This shaft carries a conveyor's drive drum, takes its torque from a worm gearbox and passes part of it on to a second drum. Measured from the drum's middle, a welded plug with a 25.1 mm bore sits 95 mm out on each side; toward the gearbox come a 6204 bearing (20 x 47 x 14 mm) from 115.1 mm and a hollow shaft, bore 18 mm with a 6 mm key, from 156 to 234 mm, and toward the coupling a floating 6204 from 116 mm and a 20 mm clamp hub, also with a 6 mm key, from 133 to 147 mm, where its undivided disc begins; the coupling must lift out sideways with the shaft in place. The belt pulls the drum with 960 N in a fixed direction, the gearbox gives 39 N m and 70 N m at peak, the drum's surface must run true with the bearings, and 40 shafts are needed a year.

Everything sits on one line, so the shaft is a single turned piece, 380 mm long, in S355, which welds well to the plugs.

- **Body:** 25 mm in diameter, it leaves shoulders 2.5 mm high for the bearings' inner rings.
- **Bearing seats:** 20.01 mm, a light press fit, because rings that turn under a pull of fixed direction would creep if loose. Undercuts 0.3 mm deep let the grinding wheel run out at the shoulders.
- **Centre holes:** 60 degrees, in both ends. Seats and drum surface can be finished on the same centres after welding. They are DIN 332 A holes, with a 4.25 mm mouth and a 2 mm pilot bore, 4.5 mm deep in all. The tip of the machine's centre reaches 4.25 / (2 x tan 30°) = 3.7 mm in, so the pilot leaves it 0.8 mm free; a bare cone would end at the same 3.7 mm and leave it no room.
- **Gearbox end:** 17.99 mm, stepped 1 mm before the hollow shaft, with a 56 mm keyway. Counting only the 14.5 mm circle left beside the keyway, 70 N m gives 16 x 70,000 / (3.14 x 14.5³) = 117 MPa, against about 199 MPa at yield in shear.
- **Coupling end:** it stops at 146 mm, 1 mm short of the undivided disc, so the coupling lifts out.

CAD program (build123d, mm):

```python
"""Drive shaft."""

from math import radians, tan
from build123d import *

LANE_W, LANE_GAP = 230, 90
LANE_X = (LANE_W + LANE_GAP) / 2
BEARING_BORE = 20
SHAFT_SEAT_D = BEARING_BORE + 0.01
FIXED_PLAY, FLOAT = 0.1, 1  # each way: a drum's outer bearing is fixed, and its inner one floats
SHAFT_D = 25
OUTER_SHOULDER = LANE_W / 2 + FIXED_PLAY
INNER_SHOULDER = LANE_W / 2 + FLOAT
RELIEF_W, RELIEF_DEPTH, RELIEF_R, RELIEF_ANGLE = 2.5, 0.3, 0.8, 15  # undercut DIN 509 E
CENTRE_D, CENTRE_ANGLE, PILOT_D, PILOT_DEPTH = 4.25, 60, 2, 4.5  # centre holes DIN 332 A 2 x 4.25; the pilot's depth counts from the shaft's end
SLIDE_FIT, LEAD_IN, END_CHAMFER = 0.01, 0.5, 1  # g6
KEY = 6
KEY_DEPTH = 3.5
COUPLING_GAP = 18
COUPLING_FLANGE_T = 4
SHAFT_GAP = COUPLING_GAP + 2 * (COUPLING_FLANGE_T + 1)
COUPLING_KEY_L, COUPLING_KEY_X = 14, 22.5
GEAR_X = -355
GEAR_HUB = 39
GEAR_BORE = 18
GEAR_KEY_L = 56
UP = (Align.CENTER, Align.CENTER, Align.MIN)
CUT = Mode.SUBTRACT
X, Y, Z = Vector(1, 0, 0), Vector(0, 1, 0), Vector(0, 0, 1)


def facing(point, way, across=None):
    """A plane at the point, with its z along the way."""
    return Plane(origin=point, z_dir=way, x_dir=across or (Y if abs(Vector(way).X) > 0.5 else X))


def outline(points, plane=Plane.XZ):
    """A closed outline; a third number rounds that corner."""
    if sum(a[0] * b[1] - a[1] * b[0] for a, b in zip(points, [*points[1:], points[0]])) < 0:
        points = points[::-1]
    with BuildSketch(plane) as sketch:
        Polygon(*[p[:2] for p in points], align=None)
        for u, v, radius in (p for p in points if len(p) == 3):
            fillet(sketch.vertices().sort_by_distance((u, v, 0))[0], radius)
    return sketch.sketch


def shoulder(s, reach):
    """From the shaft's body down to a bearing seat, through its undercut."""
    root, end = SHAFT_SEAT_D / 2 - RELIEF_DEPTH, reach + RELIEF_W
    return [(SHAFT_D / 2, s * reach), (root, s * reach, RELIEF_R), (root, s * (end - RELIEF_DEPTH / tan(radians(RELIEF_ANGLE)))), (SHAFT_SEAT_D / 2, s * end)]


def drum_shaft(outer_end):
    """Along z from the drum's middle; the coupling is at +z, and the keyways face +y."""
    end, seat = LANE_X - SHAFT_GAP / 2, SHAFT_SEAT_D / 2
    with BuildPart() as part:
        revolve(outline([(0, end), (seat - LEAD_IN, end), (seat, end - LEAD_IN), *reversed(shoulder(1, INNER_SHOULDER)), *shoulder(-1, OUTER_SHOULDER), *outer_end]), Axis.Z)
        with Locations(facing((0, 0, end), -Z), facing((0, 0, outer_end[-1][1]), Z)):
            Cone(CENTRE_D / 2, 0, CENTRE_D / 2 / tan(radians(CENTRE_ANGLE / 2)), align=UP, mode=CUT)
            Cylinder(PILOT_D / 2, PILOT_DEPTH, align=UP, mode=CUT)  # keeps the tip of the machine's centre free
        with BuildSketch(facing((0, seat - KEY_DEPTH, LANE_X - COUPLING_KEY_X), Y, Z)):
            SlotOverall(COUPLING_KEY_L, KEY)
        extrude(amount=KEY, mode=CUT)
    return part.part


middle, seat = GEAR_X + LANE_X, (GEAR_BORE - SLIDE_FIT) / 2
step, end = middle + GEAR_HUB + 1, middle - GEAR_HUB
with BuildPart() as part:
    add(drum_shaft([(SHAFT_SEAT_D / 2, step + END_CHAMFER), (seat, step), (seat, end + END_CHAMFER), (seat - END_CHAMFER, end), (0, end)]))
    with BuildSketch(facing((0, seat - KEY_DEPTH, middle), Y, Z)):
        SlotOverall(GEAR_KEY_L, KEY)
    extrude(amount=KEY, mode=CUT)

result = part.part
```
